A thumb button in the handle of a power module must lift a hook off a fixed bar, and spring back. Measure x outward from the case's end, z up from its floor, y from the hook's middle plane. The bar lies at x 7.7 to 10.8, z 5.3 to 6.5, between cheeks 7.7 mm apart; a pocket behind it starts at x 2.9. In the grip, a window from x 21 to 34.6 narrows from 20.4 mm in width (y -11.7 to 8.7) to 10 mm (y -5 to 5), and a channel 10 mm wide runs on upward from x 27. The handle's frame offers a rest at z 5, from x 17 on, and a stop meets the button's top at z 13.5. A coil spring, 5.5 mm across, stands at x 30 and is 11 mm long when fitted, under a seat at z 19.5. The locked hook carries 240 N outward. It should be easy to see. 100,000 are needed each year.

Orange PA6 with 30% glass is stiff enough for the hook and slides without grease; moulding makes button, hook and guides in one piece.

The hook's stem is 6.1 x 3.9 mm. 240 N at the barb puts about 58 MPa into it, tension and bending together. The barb reaches 1.5 mm below the bar's top and has a 25 degree ramp at the back, so that closing the handle lifts it. With the button's top at z 11, the stop allows 2.5 mm of travel, which clears the bar by 1 mm.

An offset pull tends to tilt the hook out. Two legs, 1.9 mm thick, therefore run up the channel to z 36, with 0.15 mm of play on each side. The 5.9 mm between them leaves room for the spring, which sits in a bore at z 8.5. A heel under the body rests on the frame.

The thumb face slants by 15 degrees and has a dimple 1.2 mm deep. A pocket from above keeps the body from being one thick lump.

The part in CadQuery (millimetres):

```python
"""Release button. Here the case's end is at x = 245 and the hook's middle plane at y = 36; z is up from the case's floor."""

from math import cos, radians, sin, tan
import cadquery as cq

DRAFT = 1
HANDLE_FRONT = 262
GRIP_FRONT = 282
GRIP_WALL = 2.4
GRIP_Y = (30, 42)
LATCH_Y, GRIP_INSIDE = sum(GRIP_Y) / 2, GRIP_FRONT - GRIP_WALL
INSET_FLOOR = 272
CHANNEL_W = 10
BUTTON_X = (266, GRIP_INSIDE - 0.2)
BUTTON_Y = (24.5, 44.5)
BUTTON_Z = (5, 11)
THUMB_Z, THUMB_SLANT, DIMPLE = 3, 15, (8, 9, 5.5, 1.2)  # the dimple's place along the slanted face, length, width and depth
TAIL_END, TAIL_WALL, BARB_X, BARB_H, RAMP, BARB_W = 36, 1.9, (248.4, 252.2), 2.1, 25, 6.1
SPRING_D = 5.5
SPRING_SEAT = 8.5


def about(middle, width):
    return middle - width / 2, middle + width / 2


LATCH_X = INSET_FLOOR + SPRING_D / 2 + 0.3

(low, high), (back, front), y = BUTTON_Z, BUTTON_X, about(LATCH_Y, BARB_W)
seam, ramp, tail = low + BARB_H, BARB_X[1] - BARB_X[0] - 0.4, (INSET_FLOOR + 0.15, front - 0.8)
slant = radians(THUMB_SLANT)
thumb = cq.Plane(origin=(back, LATCH_Y, THUMB_Z), xDir=(cos(slant), 0, sin(slant)), normal=(-sin(slant), 0, cos(slant)))

width = about(LATCH_Y, CHANNEL_W - 0.3)
button_outline = (
    cq.Sketch()
    .polygon([(back, BUTTON_Y[0]), (front, width[0]), (front, width[1]), (back, BUTTON_Y[1]), (back, BUTTON_Y[0])])
    .vertices()
    .fillet(1.5)
)

button = (
    cq.Workplane("XY", origin=(0, 0, seam))
    .placeSketch(button_outline)
    .extrude(-high, taper=DRAFT / 2)
    .cut(cq.Workplane(thumb).rect(80, 80).extrude(-20))
)
button = button.union(
    cq.Workplane("XY", origin=(0, 0, seam)).placeSketch(button_outline).extrude(high - seam, taper=DRAFT / 2)
)
button = button.cut(
    cq.Workplane(thumb).center(DIMPLE[0], 0).slot2D(DIMPLE[1], DIMPLE[2], 90).extrude(DIMPLE[3], taper=25)
)

# the heel that the spring presses onto the frame
button = button.union(
    cq.Workplane("XY", origin=(HANDLE_FRONT, y[0], low)).box(back + 1 - HANDLE_FRONT, BARB_W, BARB_H, centered=False)
)

# two long legs run beside the spring and keep the hook from tilting out
leg = cq.Sketch().rect(tail[1] - tail[0], TAIL_WALL).vertices().fillet(0.6)
for middle in about(LATCH_Y, CHANNEL_W - 0.3 - TAIL_WALL):
    button = button.union(
        cq.Workplane("XY", origin=(sum(tail) / 2, middle, seam))
        .placeSketch(leg)
        .extrude(TAIL_END - seam, taper=DRAFT / 2)
    )

button = button.cut(
    cq.Workplane("XY", origin=(LATCH_X, LATCH_Y, SPRING_SEAT)).circle(SPRING_D / 2 + 0.2).extrude(high)
)

pocket = (back + 1.8, tail[0] - 1.8)
button = button.cut(
    cq.Workplane("XY", origin=(sum(pocket) / 2, LATCH_Y - 1, high))
    .placeSketch(cq.Sketch().rect(pocket[1] - pocket[0], CHANNEL_W + 2).vertices().fillet(0.6))
    .extrude(SPRING_SEAT - 0.5 - high, taper=DRAFT)
)

button = button.union(
    cq.Workplane("XY", origin=((BARB_X[0] + back + 1) / 2, LATCH_Y, seam))
    .rect(back + 1 - BARB_X[0], BARB_W)
    .extrude(high - seam, taper=DRAFT / 2)
)
button = button.union(
    cq.Workplane("XZ", origin=(0, y[1], 0))
    .polyline([
        (BARB_X[0], seam),
        (BARB_X[0], low + ramp * tan(radians(RAMP))),
        (BARB_X[0] + ramp, low),
        (BARB_X[1], low),
        (BARB_X[1], seam),
    ])
    .close()
    .extrude(BARB_W)
)

result = button
```
